At the upper end of a 90 mm wide aluminium beam, two hydraulic dampers with M33 x 1.5 bodies, 40 mm lock rings and 50 mm of stroke must stop a rolling seat that brings 800 J, and this part holds them. The seat strikes with a steel plate 150 mm wide that spans from 23 to 70 mm above the beam. The beam's top has slots for M8 nuts 22.5 mm either side of its centre and two 12.2 mm holes on the centre line, 11 and 34 mm behind the part's front face, and a measuring wire with a 12 mm eye must pass 29 mm above the beam on that line. Two a year are needed, for a dry room.

Stopping 800 J in 50 mm takes a mean of 16 kN, or 8 kN per damper. Screws in slots would slip under that, so two 12 mm dowels, pressed into the underside, drop into the beam's holes and take the thrust.

The dampers are 43 mm above the beam, so the force also tips the block about its rear edge. The M8 screws therefore stand near the front, 35 mm from that edge. Each holds 16 · 43 / 35 / 2 = 9.8 kN.

The dampers sit 55 mm either side of the centre. That keeps their buttons on the striking plate and leaves 11.5 mm of metal beside the screw holes. A 14 mm hole between them lets the wire's eye through.

The block is 170 x 70 x 45 mm, milled from 6061-T6 plate. The M33 threads run through its full thickness, so the dampers can be set lengthwise and locked from both sides.

CAD program (build123d, mm):

```python
"""Damper block: x across the beam, y up from the beam's top, z from the rear face toward the seat, so the front face is z = 45."""

from build123d import *

Y = Vector(0, 1, 0)
Z = Vector(0, 0, 1)
DOWN = (Align.CENTER, Align.CENTER, Align.MAX)
CUT = Mode.SUBTRACT
PITCH = {4: 0.7, 5: 0.8, 6: 1, 8: 1.25, 10: 1.5, 12: 1.75, 16: 2}
CLEAR = {4: 4.5, 5: 5.5, 6: 6.6, 8: 9, 10: 11, 12: 13.5}
FINE = 1.5  # pitch of the fine threads


def grid(first, second):
    return [(a, b) for a in first for b in second]


def both(size):
    return (-size, size)


GRID = 45
HALF = GRID / 2
RAIL_TOP = -40
DOG_D = 12
DOG_L = 20
DOG_OUT = 8
DAMPER = (33, 135, 50, 9.5, (14, 5))  # thread, length, stroke, rod, and the button's diameter and thickness
DAMPER_BLOCK = (170, 70, 45)
DAMPER_X = 55
DAMPER_H = 43
DAMPER_SCREW, DAMPER_DOGS = 10, (11, 34)  # from the front face
WIRE_W = -11  # height of the draw wire, from the same datum as RAIL_TOP, so 29 above the beam
HOLES = []  # a list of the holes made; the solid does not depend on it


def listed(kind, d, way, points, depth, **more):
    HOLES.extend(dict(kind=kind, d=d, way=way, at=Vector(p), depth=depth, **more) for p in points)
    return Locations(*[Plane(p, z_dir=-way) for p in points])


def drill_point(d, depth):
    with Locations((0, 0, -depth)):
        Cone(0, d / 2, 0.3 * d, align=DOWN, mode=CUT)


def drilled(d, way, points, depth, blind=False, kind="drill"):
    with listed(kind, d, way, points, depth, blind=blind):
        Cylinder(d / 2, depth, align=DOWN, mode=CUT)
        if blind:
            drill_point(d, depth)


def reamed(d, way, points, depth, blind=False):
    drilled(d, way, points, depth, blind, "ream")


def core(m, pitch=None):
    return round(m - (pitch or PITCH[m]) + 0.001, 1) if m != 12 or pitch else 10.2


def tapped(m, way, points, depth, blind=True, pitch=None):
    deep = depth + 3 * (pitch or PITCH[m]) if blind else depth
    with listed("tap", core(m, pitch), way, points, deep, blind=blind, m=m, pitch=pitch or PITCH[m], thread=depth):
        Cylinder(m / 2, depth, align=DOWN, mode=CUT)
        if blind:
            Cylinder(core(m, pitch) / 2, deep, align=DOWN, mode=CUT)
            drill_point(core(m, pitch), deep)


def at_z(z, points):
    return [(x, y, z) for x, y in points]


def at_y(y, points):
    return [(x, y, z) for x, z in points]


def outline(corners):
    """A flat face through corners (x, y) or (x, y, radius)."""
    with BuildSketch() as face:
        Polygon(*[c[:2] for c in corners], align=None)
        for x, y, *radius in corners:
            if radius:
                fillet(face.vertices().sort_by_distance((x, y, 0))[0], radius[0])
    return face.sketch


def mirrored(half):
    return half + [(-x, *rest) for x, *rest in reversed(half) if x]


def dog_holes(way, points):
    reamed(DOG_D - 0.03, way, points, DOG_L - DOG_OUT + 1, blind=True)


def damper_outline():
    w, h, _ = DAMPER_BLOCK
    return outline(mirrored([(w / 2 - 25, 0), (w / 2, 18), (w / 2, h, 20)]))


_, high, thick = DAMPER_BLOCK
with BuildPart() as stop:
    extrude(damper_outline(), thick)
    tapped(DAMPER[0], -Z, at_z(thick, grid(both(DAMPER_X), (DAMPER_H,))), thick, blind=False, pitch=FINE)
    drilled(14, -Z, [(0, WIRE_W - RAIL_TOP, thick)], thick)  # for the draw wire and its eye
    drilled(CLEAR[8], -Y, at_y(high, grid(both(HALF), (thick - DAMPER_SCREW,))), high)
    dog_holes(Y, [(0, 0, thick - u) for u in DAMPER_DOGS])

result = stop.part
```
